- Job: holds the inlet filter of a cabinet's cooling air, so that all air passes the filter and the filter can be pulled out by hand.
- Datum: front face of the fan plate, midway between its two fans.
- Fans: openings of 114 at x ±61. Their screw heads, 9.1 across and 4 high, stand on the face at ±52.5 from each fan's middle, both ways.
- The plate has M4 nuts at x 0, z ±72.
- Filter mat: 249 × 261 × 15.
- Front: a removable panel, 19.3 from the datum, with vents over 238 × 250. A soft foam frame 4 thick, 240 × 252 inside and 260 × 268 outside, is glued to it.
- The way in is an opening 264 wide.
- Air: about 60 m³/h; dust, feathers, ammonia.
- 150 a year.

Air must not slip round the mat, so the filter sits in a closed tray, and the tray's rim presses into the panel's foam. The outside is 252 × 264, which leaves 249 × 261 inside for the mat and puts the rim on the foam all round.

The depth is 16.5: the 15 mat plus a 1.5 floor. With the panel at 19.3, the foam is squeezed from 4 to 2.8, or 30%.

Two 114 openings match the fans. Eight 10.5 holes clear the fan screws' heads, so the floor lies flat on the plate and the fans stay put when the tray comes off. Two 4.5 holes take the M4 screws.

5052 sheet folds well at 1.5 mm and resists the damp. It is laser-cut, folded up on four sides and welded at the corners, because the fans hold the cabinet above the pressure of the house: an open corner would blow its warm air back into the tray, and would let dust in once they stop.

The part in build123d (millimetres):

```python
"""Filter tray. Holds the inlet mat, which pulls out by hand once the panel is off. The fans stay on their plate.

Drawn on its back, from the brief's datum: y here is the brief's z, and z points to the panel."""

from build123d import *

X, Y, Z = Vector(1, 0, 0), Vector(0, 1, 0), Vector(0, 0, 1)
CUT = Mode.SUBTRACT
SIDES = (-1, 1)
CLEAR = {2: 2.4, 3: 3.4, 4: 4.5, 5: 5.5, 6: 6.6, 8: 9}


def corners(a, b, centre=(0, 0)):
    """Four points, a and b to each side of a centre."""
    return [(centre[0] + i * a, centre[1] + j * b) for i in SIDES for j in SIDES]


FAN_X = 61
FAN_Z = 414
FAN_WAY = 114
FAN_HOLES = corners(52.5, 52.5)
FILTER_W, FILTER_H, FILTER_T, TRAY_T = 252, 264, 15, 1.5  # the filter tray covers the whole inlet field
TRAY_SCREWS = [(0, FAN_Z + j * 72) for j in SIDES]


def at(origin, way=Z, x=None):
    """A place whose z axis points along way."""
    return Plane(origin, x_dir=x or (Y if abs(Vector(way).X) > 0.99 else X), z_dir=way).location


def boss(d, points, way, length, mode=Mode.ADD):
    with Locations(*[at(p, way) for p in points]):
        Cylinder(d / 2, length, align=(Align.CENTER, Align.CENTER, Align.MIN), mode=mode)


def holes(d, points, way, depth):
    boss(d, points, way, depth, CUT)


def level(points, z):
    return [(x, y, z) for x, y in points]


def moved(points, by):
    return [(a + by[0], b + by[1]) for a, b in points]


def folded(points, t, plane=Plane.XY):
    """The section of a sheet bent at an inside radius of t. The points run along one face, with the metal to their left."""
    face = [Vector(p) for p in points]
    left = [Z.cross(b - a).normalized() for a, b in zip(face, face[1:])]
    back = [p + (m + n) * (t / (1 + m.dot(n))) for p, m, n in zip(face, [left[0], *left], [*left, left[-1]])]
    outside = [m.cross(n).Z > 0 for m, n in zip(left, left[1:])]
    with BuildSketch(plane) as section:
        with BuildLine():
            FilletPolyline(*face, radius=[2 * t if o else t for o in outside])
            FilletPolyline(*back, radius=[t if o else 2 * t for o in outside])
            Line(face[0], back[0])
            Line(face[-1], back[-1])
        make_face()
    return section.sketch


def tray(length, width, depth, t, lip_x, lip_y):
    """A folded box, open toward +z, with outward lips."""
    # The corner seams and their reliefs are welded shut and dressed flat; the beads are not drawn
    for half, other, lip, plane in ((length / 2, width / 2, lip_x, Plane.XZ), (width / 2, length / 2, lip_y, Plane.YZ)):
        wall = [(half, 0), (half, depth - t), (half + lip, depth - t)] if lip else [(half, 0), (half, depth)]
        extrude(folded([(-a, b) for a, b in wall[::-1]] + wall, t, plane), other - 2 * t, both=True)
        with BuildSketch(plane) as wings:
            with Locations((half - t / 2, 3 * t), (t / 2 - half, 3 * t)):
                Rectangle(t, depth - (6 if lip else 3) * t, align=(Align.CENTER, Align.MIN))
        extrude(wings.sketch, other - t - 0.2, both=True)


FAN_SCREWS = [p for i in SIDES for p in moved(FAN_HOLES, (i * FAN_X, FAN_Z))]

with BuildPart() as holder:
    tray(FILTER_W, FILTER_H, FILTER_T + TRAY_T, TRAY_T, 0, 0)
    holes(FAN_WAY, [(i * FAN_X, 0, 0) for i in SIDES], Z, TRAY_T)
    holes(10.5, level(moved(FAN_SCREWS, (0, -FAN_Z)), 0), Z, TRAY_T)  # round the heads of the fans' screws
    holes(CLEAR[4], level(moved(TRAY_SCREWS, (0, -FAN_Z)), 0), Z, TRAY_T)

result = holder.part
```
